- The long middle piece of a robot's forearm, between elbow and wrist.
- At each end a collar enters it with a plug 82.85 across and 30 long.
- The elbow-side collar has a shoulder 86 across. The wrist housing's end face lies 361.5 from that shoulder, and the piece fills this distance.
- Its outside runs on flush from the 86 shoulder.
- Three wires, 2.4 mm each, pass through it loosely.
- Loads at the elbow's peak: 204 N m bending, and up to 80 N m twisting with the tool held out sideways.
- Every gram counts: the shoulder has almost no torque to spare.
- Indoors, dust and splashes, visible surface. 1,000 a year.

With a constant section and little load, this is a length of 6061-T6 tube, 86 outside with a 2 mm wall. It is faced to 361.5, bored at both ends and powder coated, and weighs about 0.5 kg.

Each end is bored to 83 over 30 mm. That trues the drawn bore and leaves 0.15 on the diameter for adhesive round the plug. Both bores are masked from the powder, which would fill that gap and keep the adhesive off the metal. Bonding needs no screw heads or thick ends, and a jig can hold the two collars in line while it cures.

The wall is thinnest there, 1.5 mm. Even if the tube took all 204 N m at that place, the stress would be 25 MPa, far below the alloy's yield. The adhesive sees about 204,000 / (π × 41.5² × 30) = 1.3 MPa from bending and 0.2 MPa from twist. Small chamfers at the bores lead the plugs in without scraping off the glue.

The model, in CadQuery:

```python
"""Forearm tube."""

import cadquery as cq

FOREARM = 572  # J3 to J4
BARREL = 86  # outer diameter
PORT = 60.5  # origin to the port's end face

FORE_TUBE, FORE_WALL = BARREL, 2
GLUE_LAP = 30
GLUE_STEP = 0.5
FORE_RING = 25
FORE_FLARE = 45
BEND_X = 80
FORE_LENGTH = FOREARM - BEND_X - FORE_RING - FORE_FLARE - PORT

inner = FORE_TUBE - 2 * FORE_WALL
bore = inner + 2 * GLUE_STEP

result = (
    cq.Workplane("XY")
    .circle(FORE_TUBE / 2)
    .circle(inner / 2)
    .extrude(FORE_LENGTH)
    .faces("<Z").workplane().hole(bore, GLUE_LAP)
    .faces(">Z").workplane().hole(bore, GLUE_LAP)
    .faces("<Z or >Z").edges(cq.selectors.RadiusNthSelector(0)).chamfer(0.4)
)
```
